Whatever touches the patient must be insulated from the robot, with at least 5 mm of creepage. This part goes between the robot's metal tool flange and the metal tool body, and centres one on the other.

Zero is the flange's front face, positive toward the tool. The flange is 49.98 mm across and 12 mm long. A motor shaft and its 14 mm hub end level with its face. A set screw at −4 mm, at 0°, is reached from the side through a 5.2 mm hole. The hand's plate, with screw heads 1.7 mm high, is at −16 mm.

The tool body is 58 mm across, and its back has a recess 54 mm wide and 1.5 mm deep. The recess's floor may lie at most 8 mm from zero. Four plastic M6 screws at 45° and a plastic 6 mm dowel at 180°, all on a 40 mm circle, pass through your part.

It turns with up to 6 N m, and is washed with the tool. Five a year.

A flat disc would insulate the faces, but leave the flange's rim bare beside the tool. So the part is a cup that also covers the rim. Acetal insulates, hardly swells in water and turns cleanly, which suits both the washing and the fits.

The shortest path between the metals runs along the screw holes. The cup's floor is 6.5 mm thick there, against the 5 mm asked. The skirt is nearly 4 mm thick and covers all 12 mm of the flange, and its end stays 4 mm from the hand's plate.

The skirt's bore is 50.1 mm. In front a 53.9 mm spigot enters the tool's recess. It is 2.5 mm long and the recess 1.5 mm deep, so it seats on the floor and leaves a 1 mm seam outside. A shallow 16 mm recess, 1 mm deep, keeps shaft and hub from touching.

The screws have 6.6 mm holes and the dowel 6.1 mm. A 5.2 mm hole in the skirt leads to the set screw, and from there the way over the outside to the tool is more than 9 mm.

The part in CadQuery (millimetres):

```python
"""Tool insulator. With the plastic screws and dowel it parts all that touches the patient from the arm's metal: by 6.5 along its holes, and by more than 9 over its outside.
z = 0 is the face of the hand's plate; the flange's front face, the brief's zero, is at z = 16."""

import cadquery as cq

CLEAR = {3: 3.4, 4: 4.5, 5: 5.5, 6: 6.6}
LEAD_IN = 0.5
TOOL_D = 58
ADAPTER_Z = 4
SKIRT_L = 16
SEAM_W = 1
ADAPTER_D, ADAPTER_L, TOOL_PCD, TOOL_PIN = 50, 12, 40, 6  # the flange has the outer pilot, threads and pin hole of ISO 9409-1-40-4-M6
TOOL_PILOT, TOOL_RECESS, CUP_PLAY, SHAFT_ROOM = 54, 1.5, 0.1, (16, 1)  # this part is a cup over the flange, with a spigot in the tool body's recess
GRUB_WAY = 5.2
FLANGE_Z, SEAM_Z = ADAPTER_Z + ADAPTER_L, ADAPTER_Z + SKIRT_L
BODY_Z = SEAM_Z + SEAM_W

C = LEAD_IN
GRUB_Z = ADAPTER_Z + SKIRT_L / 2
TOOL_DOWEL = (-TOOL_PCD / 2, 0)
BODY_SEAT = BODY_Z + TOOL_RECESS

shaft_room = cq.Workplane("XY", origin=(0, 0, FLANGE_Z)).circle(SHAFT_ROOM[0] / 2).extrude(SHAFT_ROOM[1])
grub_way = cq.Workplane("YZ", origin=(0, 0, GRUB_Z)).circle(GRUB_WAY / 2).extrude(TOOL_D / 2)

cup = (
    cq.Workplane("XY", origin=(0, 0, ADAPTER_Z))
    .circle(TOOL_D / 2)
    .extrude(SKIRT_L)
    .faces("<Z")
    .workplane()
    .hole(ADAPTER_D + CUP_PLAY, ADAPTER_L)
    .faces("<Z or >Z")
    .edges()
    .chamfer(C)
    .faces(">Z")
    .workplane()
    .circle((TOOL_PILOT - CUP_PLAY) / 2)
    .extrude(BODY_SEAT - SEAM_Z)
    .faces(">Z")
    .edges()
    .chamfer(0.3)
    .cut(shaft_room)
    .faces(">Z")
    .workplane()
    .polarArray(TOOL_PCD / 2, 45, 360, 4)
    .hole(CLEAR[6])
    .faces(">Z")
    .workplane()
    .pushPoints([TOOL_DOWEL])
    .hole(TOOL_PIN + CUP_PLAY)
    .cut(grub_way)
)

result = cup
```
